Sea water is pumped into this cylinder to make an underwater vehicle heavier; a free piston parts the water from air.
- Piston: 26 long, 83.8 across, for an 84 bore. It needs 96 mm of stroke. Its O-rings are squeezed 0.45 mm radially and must still seal under pressure.
- A cap screws into each end until its flange meets the end face. From that face: M88x2 thread at 3 to 11 mm, an O-ring at 15.7 to 20.5 for the 84 bore (85.3 across before squeeze), and a spigot ending at 23.
- Pressure up to 10 bar on the water side, 5.5 kN on either cap.
- Four chassis spacers run alongside; the nearest leave a radius of 48.4 from the cylinder's axis.
- Sea water inside. Yearly need: 10.

Length follows from what must fit inside: two spigots of 23, the piston's 26 and 96 of stroke make 168 mm.

The outside is 96 mm, which just clears the spacers and leaves a 6 mm wall. At 10 bar the hoop stress at the bore is (48² + 42²) / (48² − 42²) × 1 = 7.5 MPa, low for acetal. Stiffness matters more: with 2.8 GPa the bore grows about 0.12 mm in radius, which leaves the piston's rings some 0.33 mm of their squeeze. Acetal also needs no coating in sea water and slides well under rubber.

Both ends are alike. The thread runs 12 mm deep, where the wall is still 4 mm, and carries 5.5 kN at about 5 MPa along the axis. Behind it the bore stays at 85.8, so the cap's O-ring clears the thread's crests, and then a 2 mm ramp leads it into the 84 bore. All of it is turning.

The model, in OpenSCAD:

```openscad
// Ballast cylinder.

$fn = 192;

RAMP = 2;
CHAMBER_BORE = 84;
CHAMBER_D = 96;
CHAMBER_SPIGOT = 23;
CHAMBER_THREAD = 88;
CHAMBER_CORE = 85.8;
CHAMBER_ENTRY = 11;
CHAMBER_MOUTH = 13.5;
PISTON = 26;
STROKE = 96;  // 0.53 litre
CHAMBER_LENGTH = 2 * CHAMBER_SPIGOT + PISTON + STROKE;

major = CHAMBER_THREAD / 2;
core = CHAMBER_CORE / 2;
depth = CHAMBER_ENTRY + 1;
end = [
    [CHAMBER_D / 2, 0],
    [major, 0],
    [major, depth],
    [core, depth],
    [core, CHAMBER_MOUTH],
    [CHAMBER_BORE / 2, CHAMBER_MOUTH + RAMP]
];

// A closed outline of (radius, z) corners, to be revolved about z.
module half_section() {
    polygon(concat(
        end,
        [for (i = [len(end) - 1 : -1 : 0]) [end[i][0], CHAMBER_LENGTH - end[i][1]]]
    ));
}

module cylinder_body() {
    rotate_extrude() half_section();
}

cylinder_body();
```
